- Holds one end of an imitation lift cylinder to the side of a toy excavator, and lets it swing.
- Datum: the outer face of the plastic wall that it enters.
- Cylinder eye: 4 mm wide, 4.2 mm bore, outside the wall from 0.3 to 4.3 mm. It must stay free to turn.
- Two kinds of seat take the same pin. One is two walls with 2.95 mm holes, from 0 to 2.2 mm and from 5.6 to 8.6 mm deep. The other is one boss with a blind hole, at least 8.6 mm deep, that narrows from 2.99 mm at its mouth to 2.91 mm at its floor.
- It goes in with a hand press, from outside only, and mustn't clamp the eye.
- Someone may pick the toy up by a cylinder: 5 N sideways on the eye.
- 400,000 a year.

If the press alone set the depth, some pins would clamp the eye. A shoulder fixes that: 4 mm across and 4.5 mm long, it lands on the wall and leaves the 4 mm eye 0.5 mm of end play. A 5.6 mm head keeps the eye on.

Behind the shoulder a 3 mm shank goes 8.6 mm deep. That reaches through both walls of one seat and suits the boss of the other, so one pin does for both. It is plain and holds by its press fit: it is 0.05 mm larger than the walls' holes, and 0.01 mm larger than the boss's at the mouth, rising to 0.08 mm near the tip. A chamfered tip starts it straight.

The 5 N load acts 2.3 mm outside the wall. At the shank's root it gives 5 × 2.3 / 2.65 = 4.3 MPa, which is little for steel.

Cold heading from C10C wire suits 400,000 a year. The blank has the shoulder's diameter; the head is upset and the shank extruded down from it, with almost no waste.

The model, in FreeCAD:

```python
"""Lift pin. Z = 0 is the underside of its head; the wall's outer face is at z = -4.5, and the shank points to -Z."""

import FreeCAD as App
import Part
from FreeCAD import Vector

PIN_D = 3.0
SHOULDER_D = 4.0
CHEEK = (9.7, 11.7)
LIFT_LUG = (3.1, 6.1)
LIFT_Z = 14
EYE_W = 4


def turned(*profile):
    """Revolves (radius, z) points about Z."""
    points = [Vector(radius, 0, z) for radius, z in profile]
    face = Part.Face(Part.makePolygon(points + points[:1]))
    return face.revolve(Vector(0, 0, 0), Vector(0, 0, 1), 360)


LIFT_PIN_Z = LIFT_Z + EYE_W / 2 + 0.2
length, head, shoulder = LIFT_PIN_Z - LIFT_LUG[0], 5.6, LIFT_PIN_Z - CHEEK[1]

neck = [(PIN_D / 2, -shoulder), (SHOULDER_D / 2, -shoulder), (SHOULDER_D / 2, 0)]
crown = [(1.5, 0.9), (1.1, 0.3), (0, 0.3)]

pin = turned((0, -length), (PIN_D / 2 - 0.3, -length), (PIN_D / 2, 0.3 - length), *neck,
             (head / 2, 0), (head / 2, 0.6), (head / 2 - 0.3, 0.9), *crown)

result = pin
Part.show(result)
```
